- The body-side shell of a toy kitten's left hind leg. It takes the drive from the leg's carrier.
- Datum: hip axis at x = y = 0; x rearward, y up, z outward from the face where the outer shell meets it.
- Outer shell's outline there: top y 21; thigh x −18 to 21.5 at y −13; ankle 3 to 21 at −30.5; paw −4 to 23 at −44.5; sole −53.5.
- Outer shell's features: 2.1 mm hole at (10, −19), pilot for a 2.2 mm screw at (9.5, −44). The screw's 4.2 mm head is on this side. An 8.4 mm boss round the hip axis presses on this shell at z 0.
- Hip ring's fastening, above and below the hip axis, turned 13° with the upper side forward: the outer shell's two catches, 6.2 mm wide and 6.25 to 7.55 mm from the axis, reach in to z −0.9. The ring's two hooks, 5.1 mm wide and from 6.95 mm outward, reach in to z −2.8.
- Carrier: 9 mm stub ending at z −8.6, then a 6 mm square key to z −0.3.
- Saddle's flat on the trunk: z −9.33.
- Soft sole pad: neck 10 x 10 mm, centred on x 9.5, z 0. Its loop, 7.6 mm inside and from z −5 to 5, goes round the paw screw's well and boss, so that a child can't pick it off.
- The key passes 470 N mm when the paw is held, and about 5,000 N mm if a child pulls the paw with 90 N at the end of its stroke. A 10 N sideways push on the paw must not bend the carrier's pin.
- Yearly need: 100,000.

Two loads shape this shell: the twist from the key and the sideways push on the paw. It is moulded ABS with 1.7 mm walls.

The key enters a square sleeve, 6.1 mm inside at the parting and wider toward the carrier, so it starts easily. The sleeve's wall has a step. Down to z −3.2 it is 1.4 mm, which clears the catches by 0.9 mm and carries the outer shell's boss. From there on, 0.4 mm under the hooks, it is 5 mm, for the 5,000 N mm of a hard pull. The key then presses on each side with 5,000/(4 x 1.8) = 690 N near a corner. A wall of 1.4 mm all the way would be enough for a held paw, but the pull would put about 500 N mm into its length of 7.8 mm, or 500 x 6/(7.8 x 1.4²) = 196 N/mm², three times ABS's bending strength of 65. The thick part is 5.4 mm long and is taken to bear the pull alone; the thin part bends only as far as it lets the key turn. Its moment is about 860 N mm, but the stress only 860 x 6/(5.4 x 5²) = 38 N/mm², or 55 with the wall's tension; 4 mm would see 75. So thick a wall takes about a minute to cool in the mould. Its sink marks face the body. In acetal the carrier's 6 mm key would see 5,000/(0.208 x 6³) = 111 N/mm² of shear and twist off. The carrier's designer is therefore asked to have it die-cast in zinc, which bears about 210, with a wider pilot for the leg's screw, as zinc is harder. An 11 mm boss at the sleeve's foot bears on the stub's end at z −8.6.

For the push, a ring of 13.6 to 15 mm radius stands out of the thigh to z −9.03. It runs 0.3 mm off the saddle's flat and touches before the pin bends far. 10 N at the paw then becomes 10 x 55/15 = 37 N on the ring.

A 2 mm peg enters the outer shell and lines up the edges. The paw's screw sits in a 4.7 mm well with a 1.6 mm floor, on the side that faces the body.

A notch in the sole takes half of the pad's neck. All of this draws along z.

The model, in CadQuery:

```python
"""Hind left inner."""

import math
import cadquery as cq

DRAFT = 1  # degrees, on walls and ribs
LEAN = math.tan(math.radians(1.5))  # sculpted shells lean in from their parting
SMALL_SCREW = (2.2, 1.75, 2.5, 4.2)
KEY, STUB = 6, 9  # on the legs' carriers
KEY_WALL = (1.4, 5)  # of the sleeve round the key, beside the ring's hooks and under them; a thin one alone splits when a child pulls the paw hard
HOOK_DEEP = 11.2  # how far the hooks reach inward from the ring's floor
FACET = 24.5  # the flats that the legs swing on
PLATE = 1.3
GROOVE = (0.7, 0.3)  # width, depth
LEG_WALL = 1.7
HIND_LEG = [(-55, 2, 18, 8, 10, 2.5), (-50.5, -2.6, 22.2, 11.6, 13.6, 2.5), (-44.5, -4, 23, 12.5, 14.5, 2.4), (-37, -0.5, 21.5, 11, 12, 2.2), (-30.5, 3, 21, 8.5, 9, 2.2),
            (-26, -3.5, 21, 8.2, 9.5, 2.2), (-21, -11.5, 21, 8.2, 10.2, 2.3), (-13, -18, 21.5, 8.3, 11, 2.4), (21, -21.3, 21.5, 8.3, 11.5, 2.5)]
LEG = dict(y=35, groove=-30.5, screw=(9.5, -44), pin=(10, -19), floor=8.4)  # parting from the centre plane, groove, screw, pin, ring's floor
HIND_SOLE, PAD = (9.5, -53.5, 0), (15, 10, 10)  # the hind paws push, on soft pads: tread, neck, width
THIGH_RING, THIGH_PLAY = (13.6, 15), 0.3  # it bears on the saddle when a hind paw is pushed sideways, and so spares the crank


def section(x, y0, y1, z0, n, mid, slope):
    """The lower half of the outline across X at x: y0 to y1 wide at height mid, down to z0. n: 2 an ellipse, more is fuller. It leans in from mid by slope."""
    y, half, high = (y0 + y1) / 2, (y1 - y0) / 2, z0 - mid
    lean = min(slope * abs(high), 0.6 * half)
    fine = []
    for k in range(201):
        t = k * math.pi / 200
        rise = abs(math.sin(t)) ** (2 / n) if 0 < k < 200 else 0
        across = math.copysign(abs(math.cos(t)) ** (2 / n), math.cos(t))
        fine.append(cq.Vector(x, y + (half - lean * rise) * across, mid + high * rise))
    run = [0.0]
    for a, b in zip(fine, fine[1:]):
        run.append(run[-1] + (b - a).Length)
    points = [fine[0]]
    for k in range(1, 12):
        s = run[-1] * k / 12
        i = sum(r <= s for r in run) - 1
        points.append(fine[i] + (fine[i + 1] - fine[i]) * ((s - run[i]) / (run[i + 1] - run[i])))
    points.append(fine[-1])
    ways = [cq.Vector(0, -lean, way * high).normalized() * (run[-1] / 12) for way in (1, -1)]
    curve = cq.Edge.makeSpline(points, tangents=ways, parameters=[float(k) for k in range(13)], scale=False)
    return cq.Wire.assembleEdges([curve, cq.Edge.makeLine(cq.Vector(x, y0, mid), cq.Vector(x, y1, mid))])


def rounded(s, depth):
    """Rows that close the end s with a dome of that depth, as full as its section."""
    x, y0, y1, z0, z1, n = s
    y, out = (y0 + y1) / 2, []
    for f in (0.12, 0.2, 0.3, 0.4, 0.5, 0.6, 0.7, 0.8, 0.87, 0.93, 0.97, 0.99, 1):
        along = math.sqrt(1 - f * f)
        high = (1 - along ** n) ** (1 / n)
        out.append((x + depth * (1 - along), y + (y0 - y) * f, y + (y1 - y) * f, z0 * high, z1 * high, n))
    return out


def even(rows, count):
    """Rows at even steps, on curves that pass through the given ones and never overshoot them."""
    steps = [math.hypot(b[0] - a[0], max(abs(v - u) for u, v in zip(a[1:5], b[1:5]))) for a, b in zip(rows, rows[1:])]
    rates = [[(v - u) / h for u, v in zip(a, b)] for a, b, h in zip(rows, rows[1:], steps)]
    slopes = [rates[0], *([2 * p * q / (p + q) if p * q > 0 else 0 for p, q in zip(a, b)] for a, b in zip(rates, rates[1:])), rates[-1]]
    out = []
    for i in range(count):
        s, k = i * sum(steps) / (count - 1), 0
        while k < len(steps) - 1 and s > steps[k]:
            s, k = s - steps[k], k + 1
        t, h = s / steps[k], steps[k]
        out.append([(1 + 2 * t) * (1 - t) ** 2 * a + t * (1 - t) ** 2 * h * p + t * t * (3 - 2 * t) * b + t * t * (t - 1) * h * q
                    for a, b, p, q in zip(rows[k], rows[k + 1], slopes[k], slopes[k + 1])])
    return out


def neighbours(rows):
    return [(rows[max(k - 1, 0)], rows[min(k + 1, len(rows) - 1)]) for k in range(len(rows))]


def body(rows, wall=0.0, count=24):
    """The lower half of a smooth solid along X through rows (x, y0, y1, z0, z1, n), square at its start and domed at its end.
    With wall: the room inside, which reaches 1 past the parting."""
    dome = rows[-1][0]
    if wall:
        rows = [(r[0], *(r[i] + wall * math.hypot(1, (b[i] - a[i]) / (b[0] - a[0]) * (r is not rows[-1])) * (1 if i % 2 else -1) for i in range(1, 5)), r[5])
                for r, (a, b) in zip(rows, neighbours(rows))]
    rows = even([*rows[:-1], *rounded((rows[-1][0] - wall, *rows[-1][1:]), wall - dome)[::-1]], count)
    steep = [min(math.hypot(1, max(abs(b[1] - a[1]), abs(b[2] - a[2])) / (b[0] - a[0])), 4) for a, b in neighbours(rows)]
    mid = 1 if wall else 0
    return cq.Solid.makeLoft([section(x, y0, y1, z0, n, mid, LEAN * s) for (x, y0, y1, z0, z1, n), s in zip(rows, steep)])


def block(x0, x1, y0, y1, z0, z1, draft=0.0):
    """A block from z0 to z1; it narrows on its way by the draft."""
    long, wide, slim = x1 - x0, y1 - y0, 2 * abs(z1 - z0) * math.tan(math.radians(draft))
    return (
        cq.Workplane("XY", origin=((x0 + x1) / 2, (y0 + y1) / 2, z0))
        .rect(long, wide)
        .workplane(offset=z1 - z0)
        .rect(long - slim, wide - slim)
        .loft(ruled=True)
    )


def post(at, d, z0, z1, draft=0.0):
    """A round post or hole of diameter d at z0, which narrows toward z1 by the draft."""
    foot, way, long = cq.Vector(*at, z0), cq.Vector(0, 0, math.copysign(1, z1 - z0)), abs(z1 - z0)
    if draft:
        return cq.Workplane(obj=cq.Solid.makeCone(d / 2, d / 2 - long * math.tan(math.radians(draft)), long, foot, way))
    return cq.Workplane(obj=cq.Solid.makeCylinder(d / 2, long, foot, way))


def leg_body(wall=0.0):
    """The inner half of the left leg, down to its sole; with wall, the room in it."""
    rows = [(z, -back, -front, -inward, outward, n) for z, front, back, inward, outward, n in HIND_LEG]
    whole = cq.Workplane(obj=body(rows, wall)).rotate((0, 0, 0), (0, 0, 1), 90)
    return whole.cut(block(-40, 40, -20, wall, 2, -25, -0.7).translate(HIND_SOLE))


def leg_groove():
    y = LEG["groove"]
    return block(-30, 30, y - GROOVE[0] / 2, y + GROOVE[0] / 2, -20, 20).cut(leg_body(GROOVE[1]))


def pad_notch():
    return block(-PAD[1] / 2, PAD[1] / 2, -1, LEG_WALL + 1, -PAD[2] / 2 - 0.05, PAD[2] / 2 + 0.05).translate(HIND_SOLE)


def paw_well(grow=0.0):
    return post(LEG["screw"], SMALL_SCREW[3] + 0.5 + 2 * grow, 0 if grow else -1.6, -20, -DRAFT)


def thigh_ring():
    (inner, outer), face = THIGH_RING, FACET + 0.9 * PLATE + THIGH_PLAY - LEG["y"]
    return (
        cq.Workplane("XZ")
        .polyline([(inner - 0.1, -4), (inner, face + 0.3), (inner + 0.3, face), (outer - 0.3, face), (outer, face + 0.3), (outer + 0.1, -4)])
        .close()
        .revolve(360, (0, 0, 0), (0, 1, 0))
    )


def inner_leg():
    seat = HIND_LEG[-1][3] + 0.3  # how far inward from the parting the leg bears on its carrier
    half = KEY / 2 + 0.05
    shell = leg_body().union(thigh_ring()).cut(leg_groove())

    room = leg_body(LEG_WALL)
    tops = (0, LEG["floor"] - HOOK_DEEP - 0.4)
    for wall, top in zip(KEY_WALL, tops):
        room = room.cut(block(-half - wall, half + wall, -half - wall, half + wall, top, -20, -DRAFT))
    room = room.cut(paw_well(1.2)).cut(post(LEG["pin"], 3.2, 0, -20, -0.5))
    shell = shell.cut(room)

    pin = cq.Workplane("XY", origin=(*LEG["pin"], 0)).circle(1).extrude(3).faces(">Z").chamfer(0.3)
    shell = shell.union(post((0, 0), STUB + 2, -seat + 1.6, -seat)).union(pin)

    return (
        shell.cut(block(-half, half, -half, half, 0.01, -12, -0.5))
        .cut(paw_well())
        .cut(post(LEG["screw"], SMALL_SCREW[2], 1, -3))
        .cut(pad_notch())
    )


result = inner_leg()
```
